On a powered therapy glove, a small two-part block at each knuckle anchors the first air bellows, and this is its upper half. Heights are from the cloth, widths from the centre plane. The lower half is a plate 21 x 11.8 x 1.3 mm with stitches 0.4 mm proud. Its two upright hooks, 8.8 mm long, have undersides at 12.15 mm, tops at 13.2 mm and noses pointing inward to 3.35 mm. Tongues 1.5 mm thick fill each end below the air line, up to 6 mm high, 9.9 mm wide in front and 7.8 mm behind. The air line runs at 7.8 mm. In front, a soft neck of 0.6 mm wall, about 10.2 mm across on its spigot, must be squeezed airtight; it flares to 11.3 mm inside. Behind, a 7.6 mm shank, 1.8 mm long between flanges, brings up to 11 N along the finger. We need 100,000 a year.

The cover has to close over the air line, squeeze one neck and catch two hooks, so I make it an open-bottomed box in moulded ABS, 21 x 14.5 x 15 mm with 1.2 mm side walls. The front arch is 9.9 mm, which presses the 10.2 mm neck by 0.15 mm a side, a quarter of its wall. The rear arch is 7.8 mm, and its 1.2 mm wall fits between the shank's flanges.

Inside, a ledge hangs from the roof on each side with its catching face at 12.1 mm, 0.05 mm under the hook. It reaches out to 3.85 mm, so the hook overlaps it by 0.5 mm. Such a ledge would lock the part in a plain two-part mould. A slit through the roof above each one, 0.7 mm wide and 10 mm long at the catching face, lets a blade of the mould form that face, so no side action is needed there. The roof's underside, at 13.6 mm, clears the hooks by 0.4 mm. Arch sides lean 3.5 degrees, where steel shuts on steel. Under the roof each blade's outer side and ends shut on the core too: in an upright slit the steel would rub, wear and let flash through there. So each slit widens upward from the catching face, by 3.5 degrees at its outer side and ends and 0.6 degrees at its inner side, to about 0.9 x 10.4 mm at the top.

The part in CadQuery (millimetres):

```python
"""Root cover."""

import math
import cadquery as cq

DRAFT = 1
FINE_DRAFT = 0.6
SHUT_DRAFT = 3.5  # where steel shuts on steel
BLOCK_L = {"Root": 21, "Long": 18, "Short": 16, "Tip": 11}
BLOCK_W, BLOCK_H, BLOCK_WALL, BLOCK_CHAMFER = 14.5, 15, 1.2, 1.3
AIR_Z = 7.8  # the air passage over the cloth
SLIT_Y, SLIT_W, SLIT_SHARE = 3.2, 0.7, 0.48  # at the catching face: the slits' inner edge and width; their length over the block's
ROOF_RECESS = 0.2  # between the slits
CATCH_Z, CATCH_T = 12.1, 1  # a ledge hangs under each slit
BASE_W = 11.8
BASE_T = 1.3
THREAD_ROOM = 0.4
FOLD_ROOT_D = 9.8
NECK_D = 7.7
ARCH_D = 7.8
MOUTH = FOLD_ROOT_D - NECK_D  # a bellows' neck toward the wrist, which sits in a block's front end, and all that holds it, is so much wider: the core of the bellows' mould leaves through it


def lean(height, angle=DRAFT):
    return height * math.tan(math.radians(angle))


def wider(way):
    """A block's front end (1) takes a bellows' wide neck, and its rear end (-1) a narrow one or the inlet."""
    return MOUTH if way > 0 else 0


def arches(kind):
    """The openings over the bellows' necks and the base's ends."""
    height = BASE_T + THREAD_ROOM
    foot = (BASE_W + 0.25) / 2
    head = foot - lean(height)
    openings = (
        cq.Workplane("YZ")
        .polyline([(-foot, 0), (foot, 0), (head, height), (-head, height)])
        .close()
        .extrude(BLOCK_L[kind] / 2 + BLOCK_WALL, both=True)
    )
    for side in (-1,) if kind == "Tip" else (-1, 1):
        arch = ARCH_D + wider(side)
        foot = arch / 2 + lean(AIR_Z, SHUT_DRAFT)
        openings = openings.union(
            cq.Workplane("YZ", origin=(side * BLOCK_L[kind] / 2, 0, 0))
            .moveTo(-foot, 0)
            .lineTo(foot, 0)
            .lineTo(arch / 2, AIR_Z)
            .threePointArc((0, AIR_Z + arch / 2), (-arch / 2, AIR_Z))
            .close()
            .extrude(BLOCK_WALL + 0.4, both=True)
        )
    return openings


def slits(kind):
    """They free the ledges in the mould, and widen upward, as their blades' outer sides and ends shut on the core."""
    height = BLOCK_H - CATCH_Z
    inner, outer = lean(height, FINE_DRAFT), lean(height, SHUT_DRAFT)
    length = SLIT_SHARE * BLOCK_L[kind]
    return (
        cq.Workplane("XY", origin=(0, 0, CATCH_Z))
        .moveTo(0, SLIT_Y + SLIT_W / 2)
        .rect(length, SLIT_W)
        .workplane(offset=height)
        .moveTo(0, SLIT_Y + (SLIT_W + outer - inner) / 2)
        .rect(length + 2 * outer, SLIT_W + inner + outer)
        .loft(ruled=True)
        .mirror("XZ", union=True)
    )


kind = "Root"

length, slit = BLOCK_L[kind], SLIT_SHARE * BLOCK_L[kind]
roof = BLOCK_H - BLOCK_WALL - ROOF_RECESS

room = (
    cq.Workplane("XY")
    .rect(length - 2 * BLOCK_WALL, BLOCK_W - 2 * BLOCK_WALL)
    .extrude(roof, taper=FINE_DRAFT)
    .faces(">Z")
    .edges("|X")
    .chamfer(BLOCK_CHAMFER - 0.9)
)
recess = cq.Workplane("XY", origin=(0, 0, BLOCK_H - ROOF_RECESS)).box(
    slit, 2 * SLIT_Y, ROOF_RECESS, centered=(True, True, False)
)

# ledges for the base's prongs
edge = SLIT_Y + SLIT_W - 0.05
ledges = (
    cq.Workplane("YZ")
    .polyline(
        [
            (SLIT_Y, roof),
            (SLIT_Y - CATCH_T, roof),
            (SLIT_Y - CATCH_T, CATCH_Z - CATCH_T),
            (SLIT_Y, CATCH_Z - CATCH_T),
            (edge, CATCH_Z - 0.4),
            (edge, CATCH_Z),
            (SLIT_Y, CATCH_Z),
        ]
    )
    .close()
    .extrude(slit / 2, both=True)
    .mirror("XZ", union=True)
)

cover = (
    cq.Workplane("XY")
    .rect(length, BLOCK_W)
    .extrude(BLOCK_H, taper=FINE_DRAFT)
    .faces(">Z")
    .edges("|X")
    .chamfer(BLOCK_CHAMFER)
    .cut(room)
    .cut(recess)
    .cut(arches(kind))
    .union(ledges)
    .cut(slits(kind))
)

result = cover
```
